We need a guard for the upper front of a hand-cranked cable stripper. It keeps fingers away from the moving blade carrier and its spring, which the user should still be able to see.

Heights are from the bench, widths from the machine's centre plane. The guard lies on the flat front of two uprights, which reach from 25 to 40 mm on either side. A top plate, flush with them, closes the frame from 168 to 178 mm. Each upright has an M6 thread at 32.5 mm, 124.5 mm up, 12.5 mm deep, for a 12 mm long screw with a 10 mm head.

Below, on the same face, slides a 2 mm thick cable guide. Its upper edge moves between 83.75 and 105.25 mm, and at its lowest its largest cable hole reaches up to 80.5 mm. The heads of its thumb screws stay below 73 mm. The blade's edge comes to 3 mm behind the uprights' front. On the right the crank swings past at 50 mm.

There is no working load, only knocks from hands and cable ends. Dust and plastic shavings are about. 3,000 a year.

The guard has to be seen through and has only a flat face to cover, so it is a flat piece of 3 mm clear acrylic. Laser cutting gives outline and holes in one go and needs no tool at 3,000 a year.

It is 80 mm wide, flush with the outer sides of the uprights, and overlaps each by 15 mm. Its height of 96 mm runs from the top of the frame down to 82 mm above the bench, in front of the cable guide. A guard on the uprights themselves would have to end above the guide's highest place, at 105.5 mm. With the guide at its lowest, that would leave a gap of 21.75 mm, and a finger could reach the blade. This one overlaps the lowered guide by 1.75 mm and stays 1.5 mm above its cable hole.

It stands on a 3 mm acrylic strip on each upright, 15 mm wide and 72 mm high from the top of the frame down. That leaves 1 mm between guard and guide, and 3 mm slots at the top and the sides, all too narrow for a finger. The strips end 0.75 mm over the guide at its highest, so the guide can use its whole travel even if the guard sits 0.3 mm low on its screws. They are cut from the same sheet and held to the guard's back by thin double-sided tape, since solvent cement can craze laser-cut edges. The screws then clamp them.

The frame's designer is asked for 16 mm long screws here. Through 6 mm of acrylic they reach 10 mm into the 12.5 mm deep threads, where 12 mm ones would reach only 6 mm.

The two holes are 6.6 mm, 42.5 mm above the lower edge, and go through the strips too. They leave 0.3 mm round the M6 screws, so a small error in the threads' spacing doesn't load the acrylic sideways, and 4.2 mm of material to the side edges. The outer corners are rounded to 3 mm, since sharp ones would chip and scratch hands.

CAD program (CadQuery, mm):

```python
"""Window with its two strips, lying flat: Y runs up from its lower edge, 82 mm above the bench, and Z out from the uprights."""

import cadquery as cq

FRAME_W = 80
FRAME_H = 178
CORNER_R = 3
UPRIGHT_T = 15
INNER_X = FRAME_W / 2 - UPRIGHT_T
SCREW_X = INNER_X + UPRIGHT_T / 2
M6_CLEAR = 6.6
WINDOW_T, WINDOW_H, WINDOW_SCREW_Z = 3, 96, 124.5
STRIP_T, STRIP_H = 3, 72  # taped to the window's back, they hold it clear of the cable guide
WINDOW_HOLE_Y = WINDOW_SCREW_Z - (FRAME_H - WINDOW_H)

result = (
    cq.Workplane("XY")
    .box(FRAME_W, WINDOW_H, STRIP_T + WINDOW_T, centered=(True, False, False))
    .edges("|Z")
    .fillet(CORNER_R)
    .faces(">Z")
    .workplane(origin=(0, 0, STRIP_T + WINDOW_T))
    .pushPoints([(-SCREW_X, WINDOW_HOLE_Y), (SCREW_X, WINDOW_HOLE_Y)])
    .hole(M6_CLEAR)
    .cut(cq.Workplane("XY").box(2 * INNER_X, WINDOW_H, STRIP_T, centered=(True, False, False)))  # open between the strips
    .cut(cq.Workplane("XY").box(FRAME_W, WINDOW_H - STRIP_H, STRIP_T, centered=(True, False, False)))  # the cable guide's room
)
```
